On top of a servo motor, this part carries the power socket and covers its leads. It gets coolant spray (IP65) and knocks in transit. Datum: the motor's pad, upward, and the socket's axis; positions are rightward seen from the front, and rearward.

- Pad, on the motor's rear bracket: 58 wide, 24.8 long, its middle 10.1 behind the axis; M3 threads at 51 x 16.8 about that middle. In front of the pad the frame lies 3.5 lower.
- Pad opening: 20 x 12.6, centred 10.7 behind the axis, for a plug on three leads. An earth screw at 14 right, 9 behind, in a pocket 9 wide that runs into the opening, has a 7 mm head that stands 2.3 above the pad.
- Socket: flange 35 square, on a gasket 0.8 thick as fitted, M3 screws 27 apart, body 25.4 across, solder cups 11 below the flange. Four leads of 1.3 mm need a loop of slack.
- The socket's seat may be up to 30 above the pad.
- 20,000 needed yearly.

Knocked sockets ask for metal, and the volume for a die casting: A380, drawn from above and below with no slide.

The tower is 38.2 mm square at its base and drafts in to just over the socket's 35 mm flange. At 21.8 mm high it keeps the solder cups 9 mm above its floor, room for the leads to loop. The inside is 29 mm square with corners of 10.4 mm radius, and the metal left in those corners takes the socket's M3 threads.

A foot as large as the pad spreads the fixing to four M3 screws, seated 4.5 mm up. The tower overhangs the pad in front, where a skirt drops 2.8 mm and stays 0.7 mm off the frame.

The floor's window covers both the plug's opening and the earth screw's head. Round it, a recess 0.8 mm deep takes a 1 mm gasket, squeezed by a fifth once the foot sits on metal.

CAD program (FreeCAD, mm):

```python
"""Connector box."""

import math
import FreeCAD as App
import Part
from FreeCAD import Vector

CORE_DRAFT = 3
STOCK = 0.5  # on every face that is machined
ROOT_R = 0.6  # in the inside corners of castings
FLANGE_L = 17
FRAME_L = 38.5
BRACKET_AT = FLANGE_L + FRAME_L
BRACKET_L = 24.8
WINDOW = (20, 12.6)  # the phase plug goes through it
WINDOW_SHIFT = 0.6  # behind the middle of the pad
EARTH_AT = (14, -1.1)  # on the pad, beside the window
EARTH_POCKET = (9, 3.7)  # width and depth of the earth screw's pocket in the pad
BOX_AT = 57.8
BOX_W = 38.2
BOX_H = 21.8
BOX_DRAFT = 2.5
BOX_CORNER = 2
BOX_BLEND = 1.3
BOX_SKIRT = 2.8  # the part in front of the pad reaches down over the frame
BOX_ROOM = (29, 10.4)  # side and corner radius
BOX_FLOOR = 2.6
FOOT_W = 58
FOOT_H = 6.5
FOOT_SEAT_H = 4.5
FOOT_SCREWS = (51, 16.8)
FOOT_MIDDLE = BRACKET_AT + BRACKET_L / 2 - BOX_AT
GASKET_FITTED = 0.8
GASKET_W = 3.5
GASKET_HOLE = (WINDOW[0] / 2 + EARTH_AT[0] + EARTH_POCKET[0] / 2, WINDOW[1])  # round the window and the earth screw
GASKET_AT = ((GASKET_HOLE[0] - WINDOW[0]) / 2, FOOT_MIDDLE + WINDOW_SHIFT)
POWER_HOLES = 27
SOCKET = {3: (0.5, 5.5, 3, 2.5), 4: (0.7, 7, 4, 3), 5: (0.8, 8.5, 5, 4)}
M3_HOLE = 3.4
M3_TAP = (3, 6.7, 7.5)


def corners(width, height, x=0, y=0):
    return [(x + i * width / 2, y + j * height / 2) for i, j in ((1, 1), (-1, 1), (-1, -1), (1, -1))]


def slope(height, angle=CORE_DRAFT):
    return height * math.tan(math.radians(angle))


FOOT_POINTS = corners(*FOOT_SCREWS, y=FOOT_MIDDLE)
POWER_POINTS = corners(POWER_HOLES, POWER_HOLES)


def outline(z, *arcs):
    """A closed wire at height z: arcs (x, y, radius, from, to) joined by lines. Radius 0 is a sharp corner."""
    pieces = []
    for x, y, radius, start, end in arcs:
        angles = [math.radians(a) for a in (start, (start + end) / 2, end)]
        pieces.append([Vector(x + radius * math.cos(a), y + radius * math.sin(a), z) for a in angles])
    edges = []
    for i, points in enumerate(pieces):
        if arcs[i][2] > 0:
            edges.append(Part.Arc(*points).toShape())
        edges.append(Part.makeLine(points[2], pieces[(i + 1) % len(pieces)][0]))
    return Part.Wire(edges)


def rounded(z, width, height, radius, x=0, y=0):
    """The outline of a rectangle with round corners."""
    centres = corners(width - 2 * radius, height - 2 * radius, x, y)
    return outline(z, *[(cx, cy, radius, 90 * i, 90 * i + 90) for i, (cx, cy) in enumerate(centres)])


def drafted(width, height, radius, z, rise, angle, x=0, y=0):
    """A block with round corners that gets narrower from z to z + rise."""
    inset = slope(abs(rise), angle)
    start = rounded(z, width, height, radius, x, y)
    end = rounded(z + rise, width - 2 * inset, height - 2 * inset, radius - inset, x, y)
    return Part.makeLoft([start, end], True, True)


def tapped_hole(size, thread, drilled):
    """A blind tapped hole that goes down from z = 0."""
    core = (size - SOCKET[size][0]) / 2
    tip = slope(core, 20)
    hole = Part.makeCylinder(size / 2, thread, Vector(0, 0, -thread))
    drill = Part.makeCylinder(core, drilled, Vector(0, 0, -drilled))
    point = Part.makeCone(0, core, tip, Vector(0, 0, -drilled - tip))
    return hole.multiFuse([drill, point]).removeSplitter()


def inside_corners(part):
    """The sharp edges at which two faces of a part form a hollow."""
    edges = []
    for edge in part.Edges:
        faces = part.ancestorsOfType(edge, Part.Face)
        if edge.Degenerated or len(faces) != 2:
            continue
        middle = edge.valueAt((edge.FirstParameter + edge.LastParameter) / 2)
        a, b = [face.normalAt(*face.Surface.parameter(middle)) for face in faces]
        if a.cross(b).Length > 0.3 and part.isInside(middle + (a - b) * 0.01, 1e-6, False):
            edges.append(edge)
    return edges


def box_window(z):
    """Over the rear bracket's window and the head of the earth screw."""
    x, y = EARTH_AT[0], FOOT_MIDDLE + EARTH_AT[1]
    wide = WINDOW[1] + 2 * (EARTH_AT[1] - WINDOW_SHIFT)  # flush with the window's front wall
    side = WINDOW[0] / 2
    front = FOOT_MIDDLE + WINDOW_SHIFT - WINDOW[1] / 2
    back = front + WINDOW[1]
    inset = slope(z)
    return outline(
        z,
        (x, y, wide / 2 - inset, -90, 90),
        (side, y + wide / 2, inset, 270, 180),  # the draft rounds the corner between window and slot
        (side - 2, back - 2, 2 - inset, 0, 90),
        (2 - side, back - 2, 2 - inset, 90, 180),
        (2 - side, front + 2, 2 - inset, 180, 270),
    )


def box_skirt(z):
    front, inset = FOOT_MIDDLE - BRACKET_L / 2, slope(-z, BOX_DRAFT)
    side, centre = BOX_W / 2 - inset, BOX_W / 2 - BOX_CORNER
    return outline(
        z,
        (side, front - 1 - inset, 0, 0, 0),
        (-side, front - 1 - inset, 0, 0, 0),
        (-centre, -centre, BOX_CORNER - inset, 180, 270),
        (centre, -centre, BOX_CORNER - inset, 270, 360),
    )


def box_casting():
    top = BOX_H + STOCK
    casting = drafted(BOX_W, BOX_W, BOX_CORNER, 0, top, BOX_DRAFT)
    casting = casting.makeFillet(BOX_BLEND, [e for e in casting.Edges if e.CenterOfMass.z > top - 0.01])
    skirt = Part.makeLoft([box_skirt(0), box_skirt(-BOX_SKIRT)], True, True)
    casting = casting.fuse(skirt).removeSplitter()
    foot = drafted(FOOT_W, BRACKET_L, 1, 0, FOOT_H, 2, y=FOOT_MIDDLE)
    casting = casting.fuse(foot).removeSplitter()
    for x, y in corners(FOOT_W, BRACKET_L, y=FOOT_MIDDLE):  # seats for the four screws
        casting = casting.cut(drafted(14.4, 15.4, 3, FOOT_H, FOOT_SEAT_H - FOOT_H, CORE_DRAFT, x, y))
    for x, y in FOOT_POINTS:
        wide = M3_HOLE / 2 + slope(FOOT_SEAT_H, 2)
        casting = casting.cut(Part.makeCone(M3_HOLE / 2, wide, FOOT_SEAT_H, Vector(x, y, 0)))
    # room for the leads
    casting = casting.cut(drafted(BOX_ROOM[0], BOX_ROOM[0], BOX_ROOM[1], top, BOX_FLOOR - top, 1.5))
    # window to the rear bracket, from within the gasket's recess
    window = Part.makeLoft([box_window(GASKET_FITTED / 2), box_window(FOOT_H - 2)], True, True)
    casting = casting.cut(window)
    # the gasket's recess
    width, height = [size + 2 * GASKET_W + 1.2 for size in GASKET_HOLE]
    casting = casting.cut(drafted(width, height, 5, 0, GASKET_FITTED, 5, *GASKET_AT))
    casting = casting.removeSplitter().Solids[0]
    return casting.makeFillet(ROOT_R - 0.1, inside_corners(casting))


casting, thread = box_casting(), tapped_hole(*M3_TAP)
box = casting.cut(Part.makeBox(2 * BOX_W, 2 * BOX_W, 2 * STOCK, Vector(-BOX_W, -BOX_W, BOX_H)))
for x, y in POWER_POINTS:
    box = box.cut(thread.translated(Vector(x, y, BOX_H)))

result = box.removeSplitter()
Part.show(result)
```
